The coil of an oxygen valve stays outside the gas. A tube between flange and magnet core forms the pressure wall, with the armature moving inside it.

Heights run from the underside of the flange's roof.
- Flange, 316L: the roof is 1.8 mm thick with a 13 mm hole, over a 16 mm chamber.
- A flat spring lies 1.3 mm below the roof and rises by up to 0.4 mm.
- Core, 430 stainless: a 13 mm shoulder at 19.35 mm, with a spigot 11.97 mm across and 0.5 mm long pointing down.
- Armature: 11.4 mm in diameter; it needs 0.3 mm clearance all round.
- Outside: a steel flux ring of 13.2 mm bore slides over. Flux must cross the wall to the armature, and must not bypass the gap between armature and core.
- Loads: 1 MPa inside, plus 470 N pulling the core upwards.
- Permanently gas-tight, 5 to 50 °C.
- 2,000 a year.

The wall must hold pressure yet count as little as possible in the magnetic circuit. 316L is practically non-magnetic, so it doesn't bridge the gap between armature and core. It also welds to both neighbours and suits oxygen.

The bore is 12 mm and the outside 12.97 mm, which leaves a wall of 0.485 mm. Gas pushes the core up with 113 N (1 MPa on 12 mm), so the total pull is 583 N. Over 19 mm² of wall that is 31 MPa. Hoop stress is 1 x 12/(2 x 0.485) = 12 MPa.

At the bottom, a lip of 14.5 mm diameter and 0.5 mm thickness sits under the flange's roof. The pull draws it against the roof, so the weld there mainly seals. The lip stays 0.8 mm above the resting spring. At the top, the core's spigot enters by 0.5 mm and is welded over that length.

The part is turned. The bore is reamed while the wall is still thick, because a thin tube would give way under the reamer.

CAD program (build123d, mm):

```python
"""Valve sleeve."""

from build123d import *

SLIP = 0.03
LIFT = 0.4
SPACER_H = 8
LEAF_T = 0.2
LOWER_LEAF_Z = 6
SPACER_Z = LOWER_LEAF_Z + LEAF_T
UPPER_LEAF_Z = SPACER_Z + SPACER_H
STACK_TOP = UPPER_LEAF_Z + LEAF_T
GAP_SHIM_T = 0.3  # picked from 0.1 to 0.5: it raises the armature, and so sets the lift and the magnet's gap
ROOF_Z = 15.7
SLEEVE_D, SLEEVE_BORE, LIP_D, LIP_T = 13, 12, 14.5, 0.5
POLE_NOSE, SLEEVE_LAP = 1.5, 0.5  # the weld melts the whole lap
ARMATURE_L = 17.5
SHIM_T = 0.45
ARMATURE_Z = STACK_TOP + GAP_SHIM_T
SHIM_Z = ARMATURE_Z + ARMATURE_L
SPRING_Z = SHIM_Z + SHIM_T
CORE_Z = SPRING_Z + LIFT
SLEEVE_L = CORE_Z + POLE_NOSE + SLEEVE_LAP - ROOF_Z
SLEEVE = [(LIP_D, -LIP_T), (LIP_D, 0), (SLEEVE_D - SLIP, 0), (SLEEVE_D - SLIP, SLEEVE_L)]


def half_section(outline, bore=0):
    """The face between an outline and its bore, to be revolved about z."""
    points = [(bore, outline[0][1]), *outline, (bore, outline[-1][1])]
    with BuildSketch(Plane.XZ) as half:
        Polygon(*[(d / 2, z) for d, z in points], align=None)
    return half.sketch


with BuildPart() as sleeve:
    revolve(half_section(SLEEVE, SLEEVE_BORE), Axis.Z)

result = sleeve.part
```
